Two of these in each cabinet, 2,000 a year, carry the swivel casters and pass their load to the walls. Datum: the cabinet's middle, on the line through a left and a right caster axis, at the flat steel floor on which the part lies.

- Caster axes at x = ±354. Each plate has four M8 bolts on 92 (x) by 76 (y), coming up from below.
- Weld nuts DIN 929 M8, 14 across flats, whose collars need 10.5 mm holes.
- The walls' inner skins stand on the part at x = ±381.
- Room: x = ±423.5, y = ±52.5, 33 mm high.

The design load is 1,130 N up at each wheel, which can trail 32 mm to any side of its axis. The floor gets wet.

With the wheels trailing inward, each pushes up 59 mm inside the wall. The part therefore bends across its whole middle with 1,130 × 59 = 67 N m.

A flat 2 mm strip of this width, less two nut holes, has a section modulus of about 55 mm³ and would see 1,200 MPa. With its long edges folded up 25 mm it has about 680 mm³ and sees 98 MPa, well inside S235. So it is a 2 mm S235 channel, laser cut, folded, and powder coated after welding.

It is 104 mm wide. The nuts' corners reach 46 mm from the middle and the flat between the bends reaches 48, so every nut sits flat. At 840 mm long it passes under both inner skins and stops 3.5 mm short of the outer ones. Eight 10.5 mm holes locate the nuts.

The model, in OpenSCAD:

```openscad
// Caster channel. Lies on the floor and reaches into both walls, whose inner skins stand on it.

$fn = 96;

STOUT = 2;
WELD_NUT_HOLE = 10.5; // takes the collar of DIN 929 M8
CASTER_X = 354;
CASTER_HOLES = [92, 76];
CHANNEL_L = 840;
CHANNEL_W = 104;
CHANNEL_H = 25;
EPS = 0.01;

// Rectangle standing on the x axis, with its two lower corners rounded.
module trough(w, h, r) {
    hull() {
        for (side = [-1, 1])
            translate([side * (w / 2 - r), r])
                circle(r = r);
        translate([-w / 2, r])
            square([w, h - r]);
    }
}

module channel() {
    rotate([90, 0, 90])
        linear_extrude(height = CHANNEL_L, center = true)
            difference() {
                trough(CHANNEL_W, CHANNEL_H, 2 * STOUT);
                translate([0, STOUT])
                    trough(CHANNEL_W - 2 * STOUT, CHANNEL_H - STOUT + EPS, STOUT);
            }
}

module holes() {
    for (x = [-CASTER_X, CASTER_X], dx = [-1, 1], dy = [-1, 1])
        translate([x + dx * CASTER_HOLES[0] / 2, dy * CASTER_HOLES[1] / 2, -EPS])
            cylinder(d = WELD_NUT_HOLE, h = STOUT + 2 * EPS);
}

difference() {
    channel();
    holes();
}
```
